Design the link between shoulder and elbow of a desktop arm that an operator moves by hand. The two joint axes are parallel and 220 mm apart; heights count from the link's outer face. At each axis a joint shaft enters from the inner side, with the hub's face at 14 mm and the rim's seat at 13 mm: a 27.96 mm flange 4.8 mm long behind a 31.7 mm rim 0.7 mm thick, with three radial M2 threads at 11 mm height, one pointing to the link's near end. The joints are 34 mm across. Between them sits a light guide, 16 × 153 mm where it shows in the outer face and 18.4 × 155.4 mm behind, with an LED strip 1.1 mm thick along each side. A 30 mm wide cover closes the inner side at 8 mm height. Six wires run from joint to joint, and a 29.9 mm cap closes each hub outside. The link sees 4 N m in any direction and should be light. 300 a year.

Light, stiff and full of wires suggests an open channel with a cover, so I mill one from 6061-T6. Hubs, pocket and both shaft seats are cut in one set-up, which keeps the two axes parallel.

The body is 34 mm wide like the joints and 8 mm thick; only the hubs rise to 14 mm. The pocket leaves 3 mm side walls and a 1.8 mm floor. A slot of 16.3 × 153.3 mm through the floor shows the light guide, whose wider back rests on the floor. The strips and wires lie beside it.

Beside the slot the section modulus is about 75 mm³, so 4 N m of bending gives some 53 MPa, far below the alloy's yield. Twist is the open channel's weak side and is to be tested.

Each hub has a 28 mm bore, 6 mm deep, opened to 32 mm for the shaft's rim. Three countersunk radial holes take its screws. A 24 mm hole behind, joined to the pocket by an 8 mm notch, passes the wires. Six lugs in the pocket carry M2 threads for the cover.

The model, in CadQuery:

```python
"""Upper arm."""

from math import sqrt
import cadquery as cq

UPPER_L = 220
PITCH = {1.6: 0.35, 2: 0.4, 2.5: 0.45, 3: 0.5}
CLEAR = {1.6: 1.8, 2: 2.2, 2.5: 2.7, 3: 3.4}
SUNK_HEAD = {2: 4.5, 3: 6.7}  # ISO 10642
HUB_D, JOINT_GAP = 34, 12
SKIRT_BORE = 32
ROTOR_D = 28
ROTOR_T = 6
ROTOR_RIM_Z = (12.3, 13)
RADIAL_Z = 15
RADIAL_SUNK = 0.25
RADIAL_ANGLES = (-60, 60, 180)
CAP_D = 30
CAP_DEPTH = 1.2
UPPER_T = 8
UPPER_HUB = 14
UPPER_EDGE = 1.5
UPPER_INNER_EDGE = 1
UPPER_FLOOR, UPPER_POCKET_W, UPPER_POCKET_END, HUB_ROOM_D, HUB_NOTCH = 1.8, 28, 19, 24, 8
LIGHT_PITCH = 137
LIGHT_FRONT = 16
LIGHT_PLAY = 0.3
LIGHT_EDGE = 0.8
COVER_THREAD = 4.6
COVER_SCREWS = [(i * x, UPPER_L / 2 + y) for i in (-1, 1) for x, y in ((11.5, -89), (12.7, 0), (11.5, 89))]
HUB_R = HUB_D / 2
HUBS = [(0, 0), (0, UPPER_L)]
INNER_EDGE_END = HUB_R + 2


def drill(places, z, d, depth):
    """Cylinders that go down from height z."""
    return cq.Workplane("XY", origin=(0, 0, z)).pushPoints(places).circle(d / 2).extrude(-depth)


def long_slot(pitch, w):
    """A slot along the arm, through its thickness."""
    return cq.Workplane("XY", origin=(0, UPPER_L / 2, 0)).slot2D(pitch + w, w, 90).extrude(UPPER_T)


def radial_hole():
    """Clearance hole along +y for an ISO 10642 screw in a hub, its countersink widened outward."""
    seat = HUB_R - RADIAL_SUNK
    inner = seat - (HUB_R - ROTOR_D / 2 + 0.5)
    r, head = CLEAR[2] / 2, SUNK_HEAD[2] / 2 + 0.05
    return (
        cq.Workplane("XY", origin=(0, 0, UPPER_HUB + JOINT_GAP - RADIAL_Z))
        .polyline([(0, inner), (r, inner), (r, seat - (head - r)), (head + 1, seat + 1), (0, seat + 1)])
        .close()
        .revolve(360, (0, 0), (0, 1))
    )


def upper_pocket():
    """The pocket with corner radius r, round the bosses of the cover's screws."""
    r = 2.1
    side, end, notch = UPPER_POCKET_W / 2, UPPER_POCKET_END, HUB_NOTCH / 2
    (bx, by), (mx, my) = COVER_SCREWS[3:5]
    # centres of the corners that touch the round bosses
    cx = bx - sqrt((2 * r) ** 2 - (end + r - by) ** 2)
    cy = my - sqrt((2 * r) ** 2 - (mx - side + r) ** 2)
    end_touch = ((cx + bx) / 2, (end + r + by) / 2)
    mid_touch = ((side - r + mx) / 2, (cy + my) / 2)
    half = (
        cq.Workplane("XY", origin=(0, 0, UPPER_FLOOR))
        .moveTo(0, 0)
        .lineTo(notch - r, 0)
        .tangentArcPoint((notch, r), relative=False)
        .lineTo(notch, end)
        .lineTo(cx, end)
        .tangentArcPoint(end_touch, relative=False)
        .tangentArcPoint((bx, by + r), relative=False)
        .lineTo(side - r, by + r)
        .tangentArcPoint((side, by + 2 * r), relative=False)
        .lineTo(side, cy)
        .tangentArcPoint(mid_touch, relative=False)
        .tangentArcPoint((mid_touch[0], UPPER_L - mid_touch[1]), relative=False)
        .tangentArcPoint((side, UPPER_L - cy), relative=False)
        .lineTo(side, UPPER_L - by - 2 * r)
        .tangentArcPoint((side - r, UPPER_L - by - r), relative=False)
        .lineTo(bx, UPPER_L - by - r)
        .tangentArcPoint((end_touch[0], UPPER_L - end_touch[1]), relative=False)
        .tangentArcPoint((cx, UPPER_L - end), relative=False)
        .lineTo(notch, UPPER_L - end)
        .lineTo(notch, UPPER_L - r)
        .tangentArcPoint((notch - r, UPPER_L), relative=False)
        .lineTo(0, UPPER_L)
        .close()
        .extrude(UPPER_HUB)
    )
    return half.mirror("YZ", union=True)


arm = long_slot(UPPER_L, HUB_D).faces("<Z").edges().chamfer(UPPER_EDGE)
arm = (
    arm.cut(long_slot(LIGHT_PITCH, LIGHT_FRONT + LIGHT_PLAY))
    .faces("<Z")
    .edges(cq.selectors.BoxSelector((-9, 30, -1), (9, UPPER_L - 30, 1), boundingbox=True))
    .chamfer(LIGHT_EDGE)
)

inner_edges = (
    cq.Workplane("XY", origin=(0, UPPER_L / 2, UPPER_T - UPPER_INNER_EDGE - 0.5))
    .pushPoints([(i * (HUB_R + 0.6), 0) for i in (-1, 1)])
    .slot2D(UPPER_L - 2 * INNER_EDGE_END + 0.2, 0.2, 90)
    .extrude(UPPER_INNER_EDGE + 1, taper=-45)
)
arm = arm.cut(inner_edges)

arm = arm.union(drill(HUBS, UPPER_HUB, HUB_D, UPPER_HUB - UPPER_T))
arm = arm.cut(upper_pocket())

# In a moving hub's face: the rotor stops on its rim.
arm = arm.cut(drill(HUBS, UPPER_HUB, SKIRT_BORE, ROTOR_RIM_Z[1] - JOINT_GAP))
arm = arm.cut(drill(HUBS, UPPER_HUB, ROTOR_D, ROTOR_T))
arm = arm.cut(drill(HUBS, UPPER_HUB, HUB_ROOM_D, UPPER_HUB))
arm = arm.cut(drill(HUBS, CAP_DEPTH, CAP_D, CAP_DEPTH))

for y, turn in ((0, 0), (UPPER_L, 180)):
    for a in RADIAL_ANGLES:
        arm = arm.cut(radial_hole().rotate((0, 0, 0), (0, 0, 1), a + turn).translate((0, y, 0)))

arm = arm.cut(drill(COVER_SCREWS, UPPER_T, 2, COVER_THREAD))
arm = arm.cut(drill(COVER_SCREWS, UPPER_T, 2 - PITCH[2], COVER_THREAD + 2 * PITCH[2]))

result = arm
```
